The first corner of a robot's wrist is closed by an oval cover, and grease must stay in while wash water and solvent stay out. Design the seal under it; we build 300 robots a year.

From the oval's centre: the housing's flat face is 148.5 × 105 mm outside, and its opening is 118.8 × 84 mm. The cover has the same outline and the same opening in its recess. Four M3 screws hold it, two on the long axis at 68.7 mm from the centre and two on the short axis at 47.5 mm.

Gear teeth turn 5 mm inside the opening's edge, so nothing may hang far into it. The edge of the joint is in sight and gets painted round. Hydrocarbon solvents are used for cleaning.

Both faces are flat and carry only grease, so a flat ring cut from FKM sheet seals them without a groove. FKM stands the grease and hydrocarbon solvents.

The sheet is 1 mm thick, to be squeezed to 0.8 mm. Its inner edge follows the opening, so only the little that bulges in when it is squeezed stands inside, clear of the teeth. Its outer edge is an oval of 144.8 × 102.4 mm, 1.3 mm inside the cover's on the short axis and 1.8 mm on the long one. Rubber keeps its volume, so at 0.8 mm thickness a band of 9.2 mm grows to 11.5 mm, 1.15 mm on each side, and ends 0.15 mm inside the joint's edge, or 0.2 mm on the long axis. An oval only 0.3 mm inside the cover's on the short axis and 0.4 mm on the long one would stand 1.0 mm out of the joint, or 1.4 mm on the long axis, where it is seen and painted.

The band is narrowest on the short axis, 9.2 mm. There a 3.4 mm screw hole leaves 3.8 mm of rubber toward the grease and 2.0 mm toward the outside, so the seal stays closed on both sides of the screw. The four holes also keep the thin ring in place while the cover goes on.

The part in CadQuery (millimetres):

```python
"""Oval gasket 1."""

import math
import cadquery as cq

GASKET = 1.0
CLEAR = {3: 3.4, 4: 4.5, 5: 5.5, 6: 6.6, 8: 9, 10: 11, 12: 13.5, 14: 15.5}


class Corner:
    """A wrist housing: one leg along x toward the forearm, one along y toward the flange, cut at 45 degrees through their crossing."""

    def __init__(self, r, room):
        self.r = r
        self.room = room


CORNER_1 = Corner(52.5, 42)
COVER_RIM = 5.5  # from a cover's edge to its sunk screws on the long axis; those on the short axis lie 0.5 nearer the edge. All are painted over


def oval_screws(corner):
    a, b = corner.r * math.sqrt(2) - COVER_RIM, corner.r - COVER_RIM + 0.5
    return [(a, 0), (0, b), (-a, 0), (0, -b)]


def oval_gasket(corner, thickness):
    r = corner.r - 1.3  # room for the rubber that bulges out when it is squeezed
    return (
        cq.Workplane("XY")
        .ellipse(r * math.sqrt(2), r)
        .ellipse(corner.room * math.sqrt(2), corner.room)
        .pushPoints(oval_screws(corner))
        .circle(CLEAR[3] / 2)
        .extrude(thickness)
    )


result = oval_gasket(CORNER_1, GASKET)
```
